On its driven side, a tilting camera ball of 0.7 kg hangs on a short stub that also brings in the motor's torque. Along the tilt axis, from the ball's flat outward: an M8 threaded insert reaches 8 mm into the ball; a 2 mm spacer ring comes next, then a ball bearing of 8 mm bore and 5 mm width, whose inner ring must be clamped against the spacer. A belt pulley with an 8 mm bore and an M3 set screw occupies 8 to 17 mm. The belt pulls sideways with about 30 N in its middle, and the torque peaks at 0.2 N m in both directions. The housing works outdoors and is not sealed against drips. Make ten a year.

Everything lies on one axis and the bearing needs a true seat, so the stub is turned from bar. Stainless 303 cuts cleanly and stands rainwater that drips into a housing that isn't sealed; road salt may stain it.

It is 25 mm long. The inner 8 mm carry the M8 thread. A relief 6.4 mm in diameter and 2 mm long lets the thread run out before the 8 mm bearing seat. A collar 10.5 mm across and 1 mm thick then clamps the inner ring against spacer and insert as the stub is screwed in. Threadlocker keeps the reversing torque from loosening it.

Outside the collar a 7.98 mm seat slides into the pulley, with a milled flat 0.5 mm deep for the set screw. The belt pulls 8 mm beyond the bearing's middle: 30 N × 8 mm = 240 N mm. Even at the relief that would be only 9 MPa.

The part in OpenSCAD (millimetres):

```openscad
// Drive trunnion. z runs outward along the tilt axis from the ball's middle; the ball's flat is at z = 58.

$fn = 96;
eps = 0.01;

BALL_X = 58;
CHEEK_X = [59, 65];
TILT_BELT_X = 70.5;

TRUNNION_AT = BALL_X - 8;
TRUNNION_SEAT = 7.98;
TRUNNION_FLAT = [3.5, CHEEK_X[1] + 2];
TRUNNION = [[3.2, TRUNNION_AT], [4, TRUNNION_AT + 0.8], [4, CHEEK_X[1]], [5.25, CHEEK_X[1]]];
TRUNNION_RELIEF = [6.4, BALL_X + 0.2, BALL_X + 2.2];
DRIVE_END = TILT_BELT_X + 4.5;

module block(x0, x1, y0, y1, z0, z1) {
    translate([x0, y0, z0])
        cube([x1 - x0, y1 - y0, z1 - z0]);
}

// Half section of the trunnion: corners (radius, z)
module profile() {
    difference() {
        polygon(concat(
            [[0, TRUNNION_AT]],
            TRUNNION,
            [
                [TRUNNION[3][0], CHEEK_X[1] + 1],
                [TRUNNION_SEAT / 2, CHEEK_X[1] + 1],
                [TRUNNION_SEAT / 2, DRIVE_END],
                [0, DRIVE_END]
            ]
        ));
        translate([TRUNNION_RELIEF[0] / 2, TRUNNION_RELIEF[1]])
            square([2, TRUNNION_RELIEF[2] - TRUNNION_RELIEF[1]]);
    }
}

difference() {
    rotate_extrude()
        profile();
    block(TRUNNION_FLAT[0], 6, -4, 4, TRUNNION_FLAT[1], DRIVE_END + eps);  // flat for the pulley's set screw
}
```
